Thirty robot arms a year need a housing that joins the upper arm's tube to the elbow's drive. The drive is a 60 mm cylinder on the elbow axis. Twelve M3 screws on a 54 mm circle draw it against the front wall, and its 36 mm output turns through that wall in a 42 × 3 mm seal. Its driver board lies 96 mm behind the front face and must be reachable from the rear, where a cap with a 60 mm pilot is held by three radial M3 screws, evenly spaced with one opposite the tube, 5 mm in from the end.

The tube, 51 mm inside, points square to the axis, 36 mm behind the front face, and ends 42 mm from the axis. Two M3 screws, parallel to the elbow axis, hold it 20 mm from its end. A flat cable 7 mm wide comes from the tube to a notch in the drive's side, which faces the tube midway between two of the drive's screws, 42.5 to 55.3 mm behind the front face. The elbow peaks at 70 N m, outdoors; flange sealant closes its metal joints.

The shape is two crossing cylinders, and at 30 a year I mill it from a 6061 block; a casting would need a pattern and the same boring afterwards.

The barrel is 68 mm outside and 96 mm long, so its open end is level with the board. The 60 mm bore runs from the rear to a 5.5 mm front wall and centres the drive. Screw heads sink 4 mm into that wall, and the seal's seat is bored from outside, so the seal can be changed there.

A 61 mm branch ends in a spigot of 50.7 mm, 28 mm long, which leaves 0.3 mm for glue in the tube. Bored to 42 mm, it sees 70,000 / 6,770 = 10 MPa at the peak. Its 4.35 mm wall takes the tube's screws.

An 11 mm wide slot leads the cable from branch to drive. A 4 mm fillet blends the two cylinders.

The part in CadQuery (millimetres):

```python
"""Elbow housing. z = 0 is the inside of the front wall, where the drive seats; the front face is at z = 5.5, and the tube points to +x."""

import math
import cadquery as cq

CLEAR = {3: 3.4}
CAP_HEAD = {3: 5.5}  # ISO 4762
TUBE_BOND = 0.3  # glue line on a drawn tube, on the diameter
LEAD = 0.5  # lead-in chamfer
NUT_T = 2.5
DIAPHRAGM_GAP = 0.5
NOTCH_W = 10
SEAL_SUNK = 0.2

# Medium joint
od, pcd, n, m = 60, 54, 12, 3
wall, spline_w, cup = 5.5, 6.5, 21
crb = (25, 41, 8)
spigot = (36, 11)
wiper = (42, 3)
sunk = max(m + 0.3, 4)
motor_z = -crb[2] - NUT_T - DIAPHRAGM_GAP - cup - spline_w
seal_z = wall - SEAL_SUNK - wiper[1]

BLEND = 4
d, length, at, branch, reach = 68, 96, 36, 61, 42
CAP_SPIGOT = 9
CAP_ANGLES = (60, 180, 300)
UPPER_TUBE = 55
TUBE_WALL = 2
TUBE_LAP = 28
SPIGOT_WALL = 4.35

rear_z = wall - length
branch_z = wall - at


def branch_plane(x):
    """Workplane across the branch, facing +x."""
    return cq.Workplane(cq.Plane((x, 0, branch_z), (0, 0, 1), (1, 0, 0)))


# Barrel round a joint, with its branch along +x; the barrel's seam lies away from the branch
barrel = (
    cq.Workplane("XY", origin=(0, 0, rear_z))
    .circle(d / 2)
    .extrude(length)
    .rotate((0, 0, 0), (0, 0, 1), 180)
)
housing = (
    barrel.union(branch_plane(0).circle(branch / 2).extrude(reach))
    .edges()
    .filter(lambda e: e.geomType() not in ("LINE", "CIRCLE"))
    .fillet(BLEND)
)

# The spigot that an arm tube is bonded and screwed to
r = UPPER_TUBE / 2 - TUBE_WALL - TUBE_BOND / 2
floor = d / 2 + 1
tube_spigot = branch_plane(reach).circle(r).extrude(TUBE_LAP).faces(">X").edges().chamfer(LEAD)
tube_bore = branch_plane(floor).circle(r - SPIGOT_WALL).extrude(reach + TUBE_LAP - floor)
tube_screws = (
    cq.Workplane("XY", origin=(reach + TUBE_LAP - 8, 0, branch_z))
    .circle(3 / 2)
    .extrude(UPPER_TUBE / 2, both=True)
)
housing = housing.union(tube_spigot).cut(tube_bore).cut(tube_screws)

# Seat of a joint: its bore from behind, the hole for the output flange with the seat of its seal
bore_r = od / 2
flange_r = (spigot[0] + 0.5) / 2
seal_r = wiper[0] / 2
inside = (
    cq.Workplane("XZ")
    .polyline(
        [
            (0, rear_z),
            (bore_r + LEAD, rear_z),
            (bore_r, rear_z + LEAD),
            (bore_r, 0),
            (flange_r + LEAD, 0),
            (flange_r, LEAD),
            (flange_r, seal_z),
            (seal_r, seal_z),
            (seal_r, wall - 0.3),
            (seal_r + 0.3, wall),
            (0, wall),
        ]
    )
    .close()
    .revolve(360, (0, 0), (0, 1))
)
housing = housing.cut(inside)

# The screws that draw the joint up
housing = (
    housing.copyWorkplane(cq.Workplane("XY", origin=(0, 0, wall)))
    .polarArray(pcd / 2, 180 / n, 360, n)
    .cboreHole(CLEAR[m], CAP_HEAD[m] + 0.5, sunk, wall)
)

# Cap screws, for ISO 10642 heads that lie sunk below the face; each cut starts 0.5 outside the barrel
cap_sunk = (d - od) / 2 - 3
head_r = 1.12 * 3 + cap_sunk
for angle in CAP_ANGLES:
    x, y = math.cos(math.radians(angle)), math.sin(math.radians(angle))
    start = d / 2 + 0.5
    place = cq.Plane(
        (start * x, start * y, rear_z + CAP_SPIGOT / 2 + 0.5), (0, 0, 1), (x, y, 0)
    )
    housing = (
        housing.copyWorkplane(cq.Workplane(place))
        .pushPoints([(0, 0)])
        .cskHole(CLEAR[3], 2 * (head_r + 0.5), 90, (d - od) / 2 + 1)
    )

# From the middle of the branch to the notch in the joint's motor housing
z0, z1 = branch_z, motor_z - 4
cable_slot = (
    cq.Workplane("YZ")
    .center(0, (z0 + z1) / 2)
    .slot2D(z0 - z1 + NOTCH_W + 1, NOTCH_W + 1, 90)
    .extrude(reach)
)
result = housing.cut(cable_slot)
```
